Lower half of a drone's slide-in battery case. Datum: middle of the front edge, at the underside; x left, y aft, z up; millimetres.

- Slides into a tunnel 37.1 wide and 22.9 high; the lid meets it at z 11.3.
- Two stacked cells, each 33 x 58 x 9.2, from y 9.4 to 67.4.
- Upright circuit board, 33.6 x 18.8 x 0.8, rear face at y 7.6, centred at z 11.3. Plugs push it aft with up to 20 N, and it must not touch the cells.
- Front openings, centred at z 11.3: connector flange 14.4 x 5 at x -7.5; USB-C socket at x 9. A charging light shows at x 2.2, z 9.1.
- Latch, 8 wide, at y 69.1 to 71.8, rises 1.4; its hook passes through the floor and a thumb works it from behind.
- The user pulls the pack out by hand.
- It is never opened again.
- 100,000 a year.

The cells take nearly all the room, so the walls stay at 1 mm. ABS moulds well at that thickness and can be welded to the lid, which suits a pack that is never opened. Four tongues rise 1.2 mm past the seam inside the walls and set the lid for welding. An ultrasonic weld between two flat rims would be patchy and weak, so a pointed ridge runs along the middle of the tray's rim, 0.3 mm high and 0.35 mm wide at its foot. It melts and joins the tray to the lid, whose rim stays flat. Until it melts it holds the lid 0.3 mm off, and the tongues still reach 0.9 mm into the lid.

The board stands in a slot at each side, on two small ledges that keep its sockets at the right height. A low rib behind its bottom edge overlaps it by 0.8 mm. With its twin in the lid, it takes the plugs' push and keeps the board off the cells.

Behind the cells a bulkhead separates them from the latch, which runs between two guides over a slot in the floor. The openings for connector, socket, light and thumb all reach the seam, so the mould forms them as notches without slides.

Two ears at the tail give finger and thumb a hold. A 0.5 mm chamfer round the underside eases the pack into its tunnel.

CAD program (FreeCAD, mm):

```python
"""Battery tray. The brief's datum lies at (0, -23, 20.4) here; the axes point the same way."""

import math
import FreeCAD as App
import Part
from FreeCAD import Vector

WALL = 1.0
DRAFT = 0.7
PACK_LOW = 20.4
PACK_TOP = 43
PACK_HALF = 18.3
PACK_FRONT = -23
PACK_MID = (PACK_LOW + PACK_TOP) / 2
PACK_PLAN = [(PACK_HALF, PACK_FRONT, 2.4), (PACK_HALF, 46.6, 1.5), (9, 50.2, 4)]
PACK_BOARD, PACK_BOARD_Y = (33.6, 18.8, 0.8), -15.4
PACK_LEDGE, PACK_LEDGE_X, PACK_RIB_LAP = (0.8, 2.4), 8.5, 0.8  # the board's seats, which keep its socket level with the plug
CONTACT_X = -7.5
CONTACT_BODY = (12, 5)
CHARGE_X = 9
CONTACT_FLANGE = (14.4, 0.85)
CHARGE_LIGHT = (2.2, -2.2)
LATCH_HALF = 4
LATCH_Y = (46.1, 48.8)
LATCH_TRAVEL = 1.4
PACK_EAR, PACK_EAR_HALF = [(7.8, 49.6, 0), (10.2, 53, 0.4), (8.9, 53.8, 0.4), (6, 49.6, 0)], 6
WELD_RIDGE = (0.35, 0.3)  # width at its foot, and height


def tan(degrees):
    return math.tan(math.radians(degrees))


def both(half):
    """A whole outline from its half on +x."""
    return [*half, *((-x, *rest) for x, *rest in reversed(half))]


def oblong(x0, x1, y0, y1, cut=0):
    return [(x1, y0, cut), (x1, y1, cut), (x0, y1, cut), (x0, y0, cut)]


def centred(width, length, cut=0, at=(0, 0)):
    return oblong(at[0] - width / 2, at[0] + width / 2, at[1] - length / 2, at[1] + length / 2, cut)


def inset(corners, by):
    """The outline moved inward by so much."""
    moved = []
    for a, (x, y, cut), b in zip([corners[-1], *corners], corners, [*corners[1:], corners[0]]):
        arrive, leave = math.atan2(y - a[1], x - a[0]), math.atan2(b[1] - y, b[0] - x)
        half_turn = math.remainder(leave - arrive, math.tau) / 2
        reach = by / math.cos(half_turn)
        moved.append((x - reach * math.sin(arrive + half_turn), y + reach * math.cos(arrive + half_turn), cut and max(cut - by * math.tan(half_turn), 0.2)))
    return moved


def ring(corners, z=0):
    """The outline as a wire at height z."""
    points = [Vector(x, y, z) for x, y, _ in corners]
    ways = [(b - a).normalize() for a, b in zip(points, points[1:] + points[:1])]
    edges = []
    for k, (point, (_, _, cut)) in enumerate(zip(points, corners)):
        after = (k + 1) % len(points)
        arrive, leave = ways[k - 1], ways[k]
        if cut:
            middle = point + (leave - arrive) * (cut / (2 + (leave + arrive).Length))
            edges.append(Part.Arc(point - arrive * cut, middle, point + leave * cut).toShape())
        edges.append(Part.LineSegment(point + leave * cut, points[after] - leave * corners[after][2]).toShape())
    return Part.Wire(edges)


def prism(corners, z0, z1, draft=DRAFT, on=None, true_at=None):
    """The outline drawn from z0 to z1, narrowing by the draft as it goes; it has its own size at z0, or at true_at."""
    if draft:
        start, way = z0 if true_at is None else true_at, math.copysign(tan(draft), (z1 - z0) * draft)
        shape = Part.makeLoft([ring(inset(corners, (z - start) * way), z) for z in (z0, z1)], True, True)
    else:
        shape = Part.Face(ring(corners, z0)).extrude(Vector(0, 0, z1 - z0))
    return shape.transformed(on.toMatrix()) if on else shape


def pair(shape):
    """A feature and its twin on the other side."""
    return [shape, shape.mirror(Vector(0, 0, 0), Vector(1, 0, 0))]


FORWARD = App.Placement(Vector(0, 0, 0), App.Rotation(Vector(1, 0, 0), 90))
AFT = App.Placement(Vector(0, 0, 0), App.Rotation(Vector(0, 0, 1), 180) * App.Rotation(Vector(1, 0, 0), 90))


def pack_room(wall=WALL):
    return prism(inset(both(PACK_PLAN), wall), PACK_MID, PACK_LOW + wall)


def pack_windows():
    """For the contacts, the USB-C socket (8.94 x 3.26, 4.3 over its shield), the charging light and the latch's thumb piece."""
    front = lambda x, width, height: prism(centred(width, height, 0.5, (x, PACK_MID)), -PACK_FRONT - 1.2, 1 - PACK_FRONT, 0, FORWARD)
    return [front(CONTACT_X, CONTACT_FLANGE[0] + 0.8, CONTACT_BODY[1] + 0.8), front(CHARGE_X, 9.4, 4.6), front(CHARGE_LIGHT[0], 1.6, 1.6 - 2 * CHARGE_LIGHT[1]),
            prism(oblong(-3.2, 3.2, PACK_MID - 2.5, PACK_MID + 0.6 + LATCH_TRAVEL), LATCH_Y[1], 53, 0, AFT)]


def weld_tongues(floor):
    """They set the halves for welding, ahead of the cells and behind them."""
    (x0, y0, _), (x1, y1, _) = PACK_PLAN[1:]
    seats = [(PACK_HALF, PACK_BOARD_Y - 3.6, 0), (0.6 * x0 + 0.4 * x1, 0.6 * y0 + 0.4 * y1, math.degrees(math.atan2(x0 - x1, y1 - y0)))]
    tongue = prism(oblong(-2 * WALL - 0.06, -WALL - 0.06, -1.3, 1.3), PACK_MID + 1.2, floor, -DRAFT)
    backing = prism(oblong(-WALL - 0.9, -0.6, -1.2, 1.8), PACK_MID - 0.15, floor, -DRAFT, true_at=PACK_MID + 1.2)
    tongues = []
    for side, shape in zip((1, -1), pair(tongue.fuse(backing).removeSplitter())):
        for x, y, angle in seats:
            seat = App.Placement(Vector(side * x, y, 0), App.Rotation(Vector(0, 0, 1), side * angle))
            tongues.append(shape.transformed(seat.toMatrix()))
    return tongues


def weld_ridge():
    """Runs along the middle of the tray's rim, and melts into the lid's flat one."""
    width, height = WELD_RIDGE
    outer, inner = (prism(inset(both(PACK_PLAN), (WALL - s * width) / 2), PACK_MID - 0.1, PACK_MID + height, s * 28, true_at=PACK_MID) for s in (1, -1))
    return outer.cut(inner)


def make_battery_tray():
    floor, rib = PACK_LOW + WALL / 2, PACK_MID - 0.1
    half = pack_room(0)
    underside = min(half.Faces, key=lambda face: face.CenterOfMass.z)
    half = half.makeChamfer(0.5, underside.Edges)
    half = half.cut(pack_room()).removeSplitter()

    # Bulkhead behind the cells, the latch's guides, and slots for the board
    features = [[prism(oblong(-LATCH_HALF - 1, LATCH_HALF + 1, LATCH_Y[0] - 1.3, LATCH_Y[0] - 0.3), rib, floor, -DRAFT)]]
    features.append(pair(prism(oblong(LATCH_HALF + 0.3, LATCH_HALF + 1.3, LATCH_Y[0] - 1, 49.5), rib, floor, -DRAFT)))
    for y in (PACK_BOARD_Y + 0.2, PACK_BOARD_Y - PACK_BOARD[2] - 1.2):
        features.append(pair(prism(oblong(PACK_BOARD[0] / 2 - 0.7, PACK_HALF - 0.6, y, y + WALL), rib, floor, -DRAFT).common(pack_room(WALL / 2))))
    # The board stands between ledges in tray and lid; a low rib behind each long edge takes the push of the plugs
    edge, back = PACK_MID - PACK_BOARD[1] / 2, PACK_BOARD_Y + 0.1
    features.append(pair(prism(centred(*PACK_LEDGE, 0, (PACK_LEDGE_X, PACK_BOARD_Y - PACK_BOARD[2] / 2)), edge, floor, -DRAFT)))
    features.append([prism(oblong(-PACK_LEDGE_X - WALL, PACK_LEDGE_X + WALL, back, back + WALL), edge + PACK_RIB_LAP, floor, -DRAFT)])
    features.append(pair(prism(PACK_EAR, PACK_MID, PACK_MID - PACK_EAR_HALF)))  # finger and thumb pull the pack out by these
    features.append(weld_tongues(floor))
    features.append([weld_ridge()])  # the windows, cut last, part it
    for shapes in features:
        half = half.multiFuse(shapes).removeSplitter()

    half = half.cut(prism(oblong(-LATCH_HALF + 0.8, LATCH_HALF - 0.8, LATCH_Y[0] - 0.1, LATCH_Y[1] - 0.65), PACK_LOW - 0.2, PACK_LOW + WALL + 0.2, 0))
    for window in pack_windows():
        half = half.cut(window)
    return half.removeSplitter()


result = make_battery_tray()
Part.show(result)
```
